Job: fix one pin in the horn of a moulded crossbar, so that an opening spring can pull on one end and a safety bar can hold the other. The crossbar swings 22° at each operation.

Positions run along the pin's axis from the middle of the mechanism. The horn fills 88 to 102 and has a 10 mm bore. The spring's hook, of 2.5 mm wire, pulls at 77 with up to 200 N. The bar is 3 thick, lies between 108 and 111, and has a slot 12.5 wide. It slides on guides of its own and must never slip off the pin.

If the motor stalls against the safety bar, the bar pulls with about 0.7 kN. The pin goes in from the bar's side and must be removable. Dry indoor air; 1,200 a year.

The pin is a double cantilever, so I check both ends. I turn it from C45 to 9.95 diameter and 44.2 long, from 71 to 115.2, and zinc plate it.

A collar, 14 diameter and 4 long, bears on the horn's outer face. A retaining clip in an 8 mm groove closes the inner face. The collar ends 2 mm short of the safety bar, and the pin runs 4.2 beyond it.

The spring's hook lies in a groove 2.9 wide, so it can't wander. Its 200 N acts 10.4 mm from the clip's groove, the weakest section there: 2.1 N m on 8 mm, about 41 MPa. At the other end 0.7 kN acts 7.5 mm from the horn and gives 54 MPa. Both are low for C45.

CAD program (FreeCAD, mm):

```python
"""Interlock pin. Along z as it lies across the switch: hook groove, clip, horn, collar, interlock bar."""

import FreeCAD as App
import Part
from FreeCAD import Vector

POLE_PITCH = 95
HORN_T = 14
OPENER_X = 77
OPENER_WIRE = 2.5
PIN = 10
PIN_PLAY, GROOVE = 0.05, 8
INTERLOCK_X = POLE_PITCH + 13
INTERLOCK_T = 3


def level(z):
    return Vector(0, 0, z)


CLIPS = {4: (9, 0.7), 8: (16, 1), 10: (20, 1.2)}  # DIN 6799 by groove: outside, thickness


def groove_ring(floor, middle, width):
    base = level(middle - width / 2)
    return Part.makeCylinder(floor / 2 + 4, width, base).cut(Part.makeCylinder(floor / 2, width, base))


HORN_CLIP, POST_CLIPS = POLE_PITCH - HORN_T / 2 - 1.1, (INTERLOCK_X - 1.2, INTERLOCK_X + INTERLOCK_T + 0.2)
CLIP_GROOVE, HOOK_GROOVE, PINS_END = CLIPS[GROOVE][1] + 0.05, OPENER_WIRE + 0.4, POST_CLIPS[1] + 4
PIN_COLLAR = (14, 4)

start = OPENER_X - 6
pin = Part.makeCylinder((PIN - PIN_PLAY) / 2, PINS_END - start, level(start))
pin = pin.makeChamfer(0.5, [e for e in pin.Edges if isinstance(e.Curve, Part.Circle)])
pin = pin.fuse(Part.makeCylinder(PIN_COLLAR[0] / 2, PIN_COLLAR[1], level(POLE_PITCH + HORN_T / 2))).removeSplitter()
pin = pin.cut(groove_ring(GROOVE, HORN_CLIP + 0.5, CLIP_GROOVE))
pin = pin.cut(groove_ring(GROOVE, OPENER_X, HOOK_GROOVE))

result = pin
Part.show(result)
```
